Front piece of a soccer robot car. It pushes a ball along the floor, keeps it off the tyres and takes the rammings. Each car has one at either end, so 200 a year. Datum: car's centre on the ground, x toward the ball, z up, mm.
- Ball: 40 to 70 across, 60 g.
- Mounting face at x 63.5: z 18 to 37, with corners at |y| 21.5 to 30.5 rising to z 46. At z 27.5 it has 3 mm pegs, 1.8 long, at y ±9.3 and M3 threads at y ±15.3.
- Turning tyres: radius 32 about x 48, z 32, from |y| 48.5 to 73.5. They must never be touched.
- Knocks toward the car: 100 N at the middle of the ball edge, 40 N at the outer ends at z 32, 20 N at the middle of the top edge.
- Stay within x 105 and |y| 85.

Repeated rammings rule out a layered print, which splits along its layers, and 200 a year doesn't pay for a mould. PA12 from powder is tough in all directions.

A lip at z 14 to 16, out to x 93.7, meets even the 40 mm ball below its centre. Its upper edge is rounded by 1.5. Behind it a wall rises to z 67.5, above the tyres, and steps back in the middle into a pocket against the mounting face.

The wings beside the pocket stand in front of the tyres with 3 mm of air. They thicken from 2 at the top to 4 at the foot, except for 2.5 at axle height, where the tyre's room cuts into their backs. A buttress up to z 46 leads the 40 N into the face's corners, and a heel under the tyre resists twist. I expect about 1.2 mm of give at axle height, still to be tested.

The four holes are 3.6 wide, so pegs and screws go in despite the prints' scatter. A fin stands behind one side of the pocket.

CAD program (build123d, mm):

```python
"""Scoop. A pocket between two wings, blended into a lip. The lip's edge meets the ball below its centre and pushes it."""

import math
from build123d import *

AXLE_X = 48  # half the wheelbase
WHEEL_Y = 61  # half the track
WHEEL_R = 32
AXLE_Z = WHEEL_R
M3_COARSE = 3.6
TYRE_W = 25
WALL_IN = 21.5
WALL_T = 3
WALL_L = 23
WALL_OUT = WALL_IN + WALL_T
WALL_X1 = AXLE_X + WALL_L / 2
LEDGE = 6  # the mounting face's corners reach this far past WALL_OUT
END_T = 4
END_X = WALL_X1 + END_T
EAR_TOP = 46  # the end walls' corners rise and widen behind the scoops' buttresses
SCOOP_T, SCOOP_LOW, SCOOP_TOP = 2, 14, 67.5
SCOOP_TIP_X, SCOOP_Y = 93.7, 76.3
POCKET_X, POCKET_Y, MOUTH_Y = END_X + SCOOP_T, 25, 37
WING_X = 84
WING_LEAN = 2  # a wing grows thicker by this from its top edge to its cove
TYRE_GAP = 3
BUTTRESS_Y, HEEL_X = WHEEL_Y - TYRE_W / 2 - TYRE_GAP, 78.5
POCKET_COVE, WING_COVE, MOUTH_R, HEEL_R, LIP_R = 10, 4, 7, 4, 1.5
SCOOP_HOLE_Z = 27.5
SCOOP_SCREW_Y = 15.3
SCOOP_PEG_Y = 9.3
SPOT_FACE = 0.2
FIN_TOP_Y, FIN_Y, FIN_DROP = 29.5, 37.7, 3
GRIP_H = 0.3
GRIP_COLUMNS = [(49.5, 0, 54, 0), (55.5, 0.8, 60.5, -1.2), (61.5, -0.2, 66.5, 1.6)]  # y and rise at both ends of a block
GRIP_ROWS = [(-6.5, 1.6), (0, 5), (6.5, 1.6)]  # above the axle, height
CUT = Mode.SUBTRACT


def block(x0, x1, y0, y1, z0, z1, mode=Mode.ADD):
    """A box between its faces."""
    with Locations(((x0 + x1) / 2, (y0 + y1) / 2, (z0 + z1) / 2)):
        Box(abs(x1 - x0), abs(y1 - y0), abs(z1 - z0), mode=mode)


def rod_y(d, x, z, y0, y1, mode=Mode.ADD):
    with Locations((x, (y0 + y1) / 2, z)):
        Cylinder(d / 2, abs(y1 - y0), rotation=(90, 0, 0), mode=mode)


def rod_x(d, y, z, x0, x1, mode=Mode.ADD):
    with Locations(((x0 + x1) / 2, y, z)):
        Cylinder(d / 2, abs(x1 - x0), rotation=(0, 90, 0), mode=mode)


def polar(radius, degrees):
    return (radius * math.cos(math.radians(degrees)), radius * math.sin(math.radians(degrees)))


def scoop_section(at, toward, cove, lean):
    """The scoop's wall, cove and heel, standing at a point of its top edge's inner side; toward points to the ball."""
    floor = SCOOP_LOW + SCOOP_T
    with BuildSketch(Plane((*at, 0), x_dir=(*toward, 0), z_dir=(toward[1], -toward[0], 0))) as section:
        with BuildLine():
            Polyline((-SCOOP_T, SCOOP_LOW + HEEL_R), (-SCOOP_T, SCOOP_TOP), (0, SCOOP_TOP), (lean, floor + cove))
            RadiusArc((lean, floor + cove), (lean + cove, floor), -cove)
            Polyline((lean + cove, floor), (lean + cove, SCOOP_LOW), (HEEL_R - SCOOP_T, SCOOP_LOW))
            RadiusArc((HEEL_R - SCOOP_T, SCOOP_LOW), (-SCOOP_T, SCOOP_LOW + HEEL_R), HEEL_R)
        make_face()
    return section.sketch


bend = math.degrees(math.atan2(WING_X - POCKET_X, MOUTH_Y - POCKET_Y))
reach, side, wing_toe = math.tan(math.radians(bend / 2)), SCOOP_Y - SCOOP_T, WING_LEAN + WING_COVE
ahead, slant, inward = Vector(1, 0), Vector(polar(1, -bend)), Vector(0, -1)
pocket_centre = Vector(POCKET_X + POCKET_COVE, POCKET_Y - POCKET_COVE * reach)
mouth_centre = Vector(WING_X - MOUTH_R, MOUTH_Y + MOUTH_R * reach)
wing_centre = Vector(WING_X + wing_toe, side - wing_toe)
pocket, wing = (POCKET_COVE, 0), (WING_COVE, WING_LEAN)
stations = [(Vector(POCKET_X, 0), ahead, pocket), (pocket_centre - ahead * POCKET_COVE, ahead, pocket),
            (pocket_centre - slant * POCKET_COVE, slant, pocket), (mouth_centre + slant * MOUTH_R, slant, wing),
            (mouth_centre + ahead * MOUTH_R, ahead, wing), (wing_centre - ahead * wing_toe, ahead, wing),
            (wing_centre - inward * wing_toe, inward, wing)]
sections = [scoop_section((p.X, p.Y), (n.X, n.Y), *foot) for p, n, foot in stations]
toes = [p + n * sum(foot) for p, n, foot in stations]
face_slope = WING_LEAN / (SCOOP_TOP - SCOOP_LOW - SCOOP_T - WING_COVE)
with BuildPart() as scoop:
    extrude(sections[0], amount=pocket_centre.Y, dir=(0, 1, 0))
    revolve(sections[1], Axis(pocket_centre, (0, 0, -1)), bend)
    loft([sections[2], sections[3]], ruled=True)
    revolve(sections[3], Axis(mouth_centre, (0, 0, 1)), bend)
    extrude(sections[4], amount=wing_centre.Y - mouth_centre.Y, dir=(0, 1, 0))
    revolve(sections[5], Axis(wing_centre, (0, 0, -1)), 90)
    extrude(sections[6], amount=SCOOP_TIP_X - wing_centre.X, dir=(1, 0, 0))
    with BuildSketch(Plane.XY.offset(SCOOP_LOW)):
        with BuildLine():
            Polyline(toes[4], wing_centre, (SCOOP_TIP_X, wing_centre.Y), (SCOOP_TIP_X, 0), toes[0], pocket_centre, toes[3])
            RadiusArc(toes[3], toes[4], -(MOUTH_R + wing_toe))
        make_face()
    extrude(amount=SCOOP_T, dir=(0, 0, 1))

    # A buttress leads a knock on the wing into the chassis, and a heel under the tyre keeps the wing from twisting
    in_wall = [p - n * SCOOP_T / 4 for p, n, _ in stations]
    back = [(HEEL_X, BUTTRESS_Y), (END_X, WALL_OUT + LEDGE)]
    with BuildSketch(Plane.XY.offset(SCOOP_LOW)):
        with BuildLine():
            Polyline(*in_wall[2:5], (in_wall[4].X, BUTTRESS_Y), *back, (END_X, 0), *in_wall[:2])
            RadiusArc(in_wall[1], in_wall[2], POCKET_COVE + SCOOP_T / 4)
        make_face()
    extrude(amount=EAR_TOP - SCOOP_LOW, dir=(0, 0, 1))
    with BuildSketch(Plane.XY.offset(SCOOP_LOW)):  # a flat sole under pocket and buttress
        Polygon((END_X, 0), (wing_centre.X, 0), (wing_centre.X, BUTTRESS_Y), *back, align=None)
    extrude(amount=SCOOP_T, dir=(0, 0, 1))
    block(HEEL_X, WING_X + WING_LEAN, BUTTRESS_Y, wing_centre.Y, SCOOP_LOW, SCOOP_LOW + HEEL_R)
    block(HEEL_X, WING_X, BUTTRESS_Y, wing_centre.Y, SCOOP_LOW, AXLE_Z)

    wing_face = Plane((WING_X + face_slope * (SCOOP_TOP - AXLE_Z), 0, AXLE_Z), x_dir=(0, 1, 0), z_dir=(1, 0, face_slope))
    with BuildSketch(wing_face):
        for y0, rise0, y1, rise1 in GRIP_COLUMNS:
            for z, high in GRIP_ROWS:
                Polygon((y0, z - high / 2 + rise0), (y1, z - high / 2 + rise1), (y1, z + high / 2 + rise1), (y0, z + high / 2 + rise0), align=None)
    extrude(amount=GRIP_H, both=True)
    rod_y(2 * (WHEEL_R + TYRE_GAP), AXLE_X, AXLE_Z, BUTTRESS_Y, SCOOP_Y, CUT)  # room for the tyre
    mirror(about=Plane.XZ)
    tip = [e for e in scoop.edges() if e.bounding_box().min.X > SCOOP_TIP_X - 0.01]
    fillet([e for e in tip if e.center().Z > SCOOP_LOW + SCOOP_T - 0.01 and abs(e.center().Y) < side + 0.01], LIP_R)
    with BuildSketch(Plane.YZ.offset(END_X)):  # the fin behind one side of the pocket
        root, low = POCKET_Y - SCOOP_T, SCOOP_LOW + HEEL_R
        Polygon((-root, low), (-root, SCOOP_TOP), (-FIN_TOP_Y, SCOOP_TOP), (-FIN_Y, SCOOP_TOP - FIN_DROP), (-FIN_Y, low), align=None)
    extrude(amount=SCOOP_T, dir=(1, 0, 0))
    for sy in (1, -1):
        rod_x(M3_COARSE, sy * SCOOP_PEG_Y, SCOOP_HOLE_Z, END_X, WING_X, CUT)
        rod_x(M3_COARSE, sy * SCOOP_SCREW_Y, SCOOP_HOLE_Z, END_X, WING_X, CUT)
        rod_x(6.2, sy * SCOOP_SCREW_Y, SCOOP_HOLE_Z, POCKET_X - SPOT_FACE, WING_X, CUT)

result = scoop.part
```
